- This small pinion joins two stages of a servo's gear train and turns on a fixed, hardened 1.5 mm pin.
- Datum: the fixed face it rests on, z = 0. A second fixed face above it lies at z = 6.3. It must turn freely between them.
- Its lower part carries an aluminium wheel, pushed on from below, whose hub grips from z = 0.3 to 2.5 and has an outside of 6.4 mm.
- Its upper part drives a 35-tooth aluminium wheel, module 0.3, shift -0.45, 6.6 mm away, at z = 3.15 to 5.85. Ratio 9:35.
- Stall: 0.072 N m, or 54 N at the teeth, in both directions; about 1,000 rpm when running free.
- Greased; 20,000 a year.

Nine teeth at module 0.3 leave a root of only 2.22 mm. Round a 1.53 mm bore that is 0.34 mm of wall, so the pinion is of hardened 42CrMo4. A shift of +0.45 nearly removes the undercut that so few teeth would have.

The teeth run the full length, so one hobbing pass cuts both the gear and the grip for the wheel. Up to z = 2.5 the blank is turned down to 3.1 mm. The wheel slides over these topped teeth and stops at the step, where the full 3.53 mm begins. The torque passes through tooth flanks, not friction.

The piece is 6.05 mm long, which leaves 0.25 mm of end play. The bore is reamed with 0.03 mm of play on the pin. It is too small to grind, so it runs as hardened and tumbled.

The part in CadQuery (millimetres):

```python
"""Pinion B, drawn at its height in the servo: the brief's z = 0 is z = 20.1 here."""

from math import acos, cos, pi, radians, sin, tan
import cadquery as cq

PRESSURE_ANGLE = 20
MODULE = 0.3
TEETH = 9
SHIFT = 0.45
PINION_BACKLASH = 0.015
TOPPING = 0.04
PINION_B_Z = (20.1, 26.15)
CUP_TOP = 22.6
STUB_D = 3.1
GEAR_CHAMFER = 0.1
PIN_D = 1.5
PINION_BORE = PIN_D + 0.03

TIP_D = MODULE * (TEETH + 2 + 2 * SHIFT) - TOPPING
ROOT_D = MODULE * (TEETH - 2.5 + 2 * SHIFT)


def polar(radius, angle):
    return radius * cos(angle), radius * sin(angle)


def gear_outline(plane, outside, inside):
    """Involute teeth, the first on +x, between two diameters."""
    pressure = radians(PRESSURE_ANGLE)
    base = MODULE * TEETH / 2 * cos(pressure)
    tip, root = outside / 2, inside / 2

    def half_tooth(radius):
        roll = acos(min(base / radius, 1))
        thickness = pi / 2 + 2 * SHIFT * tan(pressure) - PINION_BACKLASH / MODULE
        return thickness / TEETH + tan(pressure) - pressure - tan(roll) + roll

    pitch = 2 * pi / TEETH
    middle = (base + tip) / 2
    at_base, at_middle, at_tip = half_tooth(base), half_tooth(middle), half_tooth(tip)

    outline = plane.moveTo(*polar(root, -at_base))
    for at in (k * pitch for k in range(TEETH)):
        outline = (
            outline
            .lineTo(*polar(base, at - at_base))
            .threePointArc(polar(middle, at - at_middle), polar(tip, at - at_tip))
            .threePointArc(polar(tip, at), polar(tip, at + at_tip))
            .threePointArc(polar(middle, at + at_middle), polar(base, at + at_base))
            .lineTo(*polar(root, at + at_base))
            .threePointArc(polar(root, at + pitch / 2), polar(root, at + pitch - at_base))
        )
    return outline.close()


low, high = PINION_B_Z
c = GEAR_CHAMFER

# The turned blank, from (diameter, height) corners; its stub runs from the step to the low end
profile = [
    (PINION_BORE, low),
    (STUB_D - 2 * c, low),
    (STUB_D, low + c),
    (STUB_D, CUP_TOP),
    (TIP_D, CUP_TOP),
    (TIP_D, high - c),
    (TIP_D - 2 * c, high),
    (PINION_BORE, high),
]
blank = (
    cq.Workplane("XZ")
    .polyline([(d / 2, z) for d, z in profile])
    .close()
    .revolve(360, (0, 0, 0), (0, 1, 0))
)

# Teeth and bores are too small to grind, so the steel pinions run as hardened and tumbled
teeth = gear_outline(cq.Workplane("XY", origin=(0, 0, low)), TIP_D + 0.02, ROOT_D).extrude(high - low)

result = blank.intersect(teeth)
```
